- Job: turns with a robot's column and pushes a sliding end stop along its slot, so that the column can turn a little past 180° either way.
- Datum: the column's axis, and the underside of its ring (490 mm across). 0° is the column's forward direction.
- Fixing: six M16 ring screws on a 456 mm circle, at ±10°, ±30° and ±50°.
- The stop: a round post of 52 mm, standing from 27 mm below the underside to just above it. It slides on a straight line 303 mm behind the axis, 88 mm to each side. The column must stop at 187° ±1°.
- Room: a reducer of 188 mm radius inside; fixed iron 340 mm from the axis, and 53 mm below the underside; a fixed plate 3 mm above it, beyond 250 mm.
- Load: the drive's peak of 11 kN m against the post.
- Painted, indoors; 100 a year.

The dog has to reach past the post's centre line yet turn inside 340 mm, so its nose ends at 334. The stop angle sets the nose's width. With the post at the end of its slot, 315.5 mm from the axis, a half width of 24 plus the post's 26 gives 16.2° - 9.1° = 7.1° past the rear.

The rest is an arc from 208 to 245 mm radius under all six screws, clear of the reducer and flush with the ring.

11 kN m at 311 mm is 35 kN on the flank. Where the nose's straight part begins, 34 mm inward, a section of 48 x 25 mm sees 126 N/mm². S355 plate of 25 mm carries that, and the screw heads still clear the iron below.

A flat outline suits laser cutting. The 17.5 mm holes are drilled in a jig. Radii of 25 mm lead the nose into the arc.

The model, in CadQuery:

```python
"""Stop dog. z = 0 is its underside, 25 mm below the ring's; its nose points forward, along +x."""

import math
import cadquery as cq


def circle(d, angles, at=(0, 0)):
    """Spots on a circle."""
    return [(at[0] + d / 2 * math.cos(math.radians(a)), at[1] + d / 2 * math.sin(math.radians(a))) for a in angles]


def spread(count, first=0.0):
    return [first + 360 / count * k for k in range(count)]


CLEAR = {3: 3.4, 4: 4.5, 5: 5.5, 6: 6.6, 8: 9, 10: 11, 12: 13.5, 16: 17.5}
RING_D = 490
RING_SCREWS = circle(456, spread(18, 10))
DOG_SCREWS = RING_SCREWS[-3:] + RING_SCREWS[:3]
DOG_THICK, DOG_R, DOG_SPAN, DOG_NOSE = 25, (208, RING_D / 2), 56, (334, 24)  # an arc under six of the ring's screws; its nose: reach and half width

(inner, outer), (reach, half) = DOG_R, DOG_NOSE
below = circle(2 * outer, (-DOG_SPAN, -(DOG_SPAN + 14) / 2, -14))
above = circle(2 * outer, (14, (DOG_SPAN + 14) / 2, DOG_SPAN))
inside = circle(2 * inner, (DOG_SPAN, 0, -DOG_SPAN))
root = outer + 20

result = (
    cq.Workplane("XY")
    .moveTo(*below[0])
    .threePointArc(below[1], below[2])
    .lineTo(root, -half)
    .lineTo(reach, -half)
    .lineTo(reach, half)
    .lineTo(root, half)
    .lineTo(*above[0])
    .threePointArc(above[1], above[2])
    .lineTo(*inside[0])
    .threePointArc(inside[1], inside[2])
    .close()
    .extrude(DOG_THICK)
    # Nose
    .edges(cq.selectors.BoxSelector((root - 1, -half - 1, 0), (root + 1, half + 1, DOG_THICK)))
    .fillet(25)
    .edges("|Z and >X")
    .fillet(8)
    # Ring screws
    .faces(">Z")
    .workplane(origin=(0, 0, DOG_THICK))
    .pushPoints(DOG_SCREWS)
    .hole(CLEAR[16])
)
```
